Please design the outboard support of a pivot pin. The pin carries a rocker with a drive wheel and a caster, on an indoor transport robot. Datum: the pin's axis, 20 above the top of a 4 mm mild steel base plate.

The pin's 16 mm ground journal lies in this support and is pushed through it from outside. The rocker's space begins at the inboard face and is 44.5 wide. On its far side a second support takes the pin's 10 mm spigot, and the pin's shoulder is drawn tight against that support. A 20 mm square frame post stands on the base plate with its outboard side in the plane of that face, from 15 to 35 ahead of the pin.

A steel arm on the rocker passes over the whole length of the support. Its underside is 15 above the pin's axis, and it swings with the rocker by 4.5 degrees each way, and by about 1 degree more when a knock squeezes its buffers. It must never touch.

When the robot hits a door strip, the pin pushes up with about 4.0 kN. Quantity: 600 a year.

The arm overhead limits the height, and the 4.0 kN asks for metal above the pin. The plate therefore peaks over the pin, at 13 above its axis, and falls away on both sides. At 5.5 degrees, with the buffers squeezed, the arm comes down to about 14.1 at the edge of that 20 mm crown, which leaves 1 mm.

That leaves 5 mm over the 16 mm hole. In 6 mm plate the two shear planes carry 4,000 / (2 × 5 × 6) = 67 MPa, and the journal bears on the hole with 4,000 / (16 × 6) = 42 MPa. S235 is enough, and it welds to the frame.

The blank is laser cut and stays flat. Its front end lies against the post and is welded to it; the foot, 73 long, is welded to the base plate. Two tabs in slots place it. The hole is reamed to 16 after welding, in one setting with the 10 mm hole opposite, so the journal and the spigot line up with both. The hole opposite must stay at 10, or the pin's shoulder loses its seat.

The model, in CadQuery:

```python
"""Outer cheek. The pin's axis is at x = -132, y = 20, with the robot's nose toward -x and y up from the base plate's top."""

import cadquery as cq

WHEEL_D = 170
AXLE_Z = WHEEL_D / 2
PIVOT_X = -132
PIN_D = 16
CHEEK_THICK, CHEEK_TAIL, CHEEK_CROWN, CHEEK_HEIGHTS = 6, -94, 10, (25, 33, 20)  # at the post, over the pin, at its tail
CHEEK_TAB = (16, 3.5)
CHEEK_TAB_XS = (-150, -108)
BASE_LOW = 61
BASE_THICK = 4
BASE_TOP = BASE_LOW + BASE_THICK
POST = 20
POST_X = 157


def cheek(hole, *tail):
    """One side of a rocker's fork, drawn flat, with its foot on y = 0 and two tabs that stand in the base plate. Its corners behind the pin are given from the foot up."""
    front, (at_post, crown, _) = -POST_X - POST / 2, CHEEK_HEIGHTS
    tabs = (
        cq.Workplane("XY")
        .pushPoints([(x, -CHEEK_TAB[1] / 2) for x in CHEEK_TAB_XS])
        .rect(*CHEEK_TAB)
        .extrude(CHEEK_THICK / 2, both=True)
    )
    return (
        cq.Workplane("XY")
        .polyline([(front, 0), *tail, (PIVOT_X + CHEEK_CROWN, crown), (PIVOT_X - CHEEK_CROWN, crown), (front, at_post)])
        .close()
        .extrude(CHEEK_THICK / 2, both=True)
        .edges("|Z")
        .filter(lambda e: e.Center().y > 0.01)
        .fillet(CHEEK_THICK)
        .union(tabs)
        .faces(">Z")
        .workplane(origin=(PIVOT_X, AXLE_Z - BASE_TOP, 0))
        .hole(hole)
    )


result = cheek(PIN_D, (CHEEK_TAIL, 0), (CHEEK_TAIL, CHEEK_HEIGHTS[2]))
```
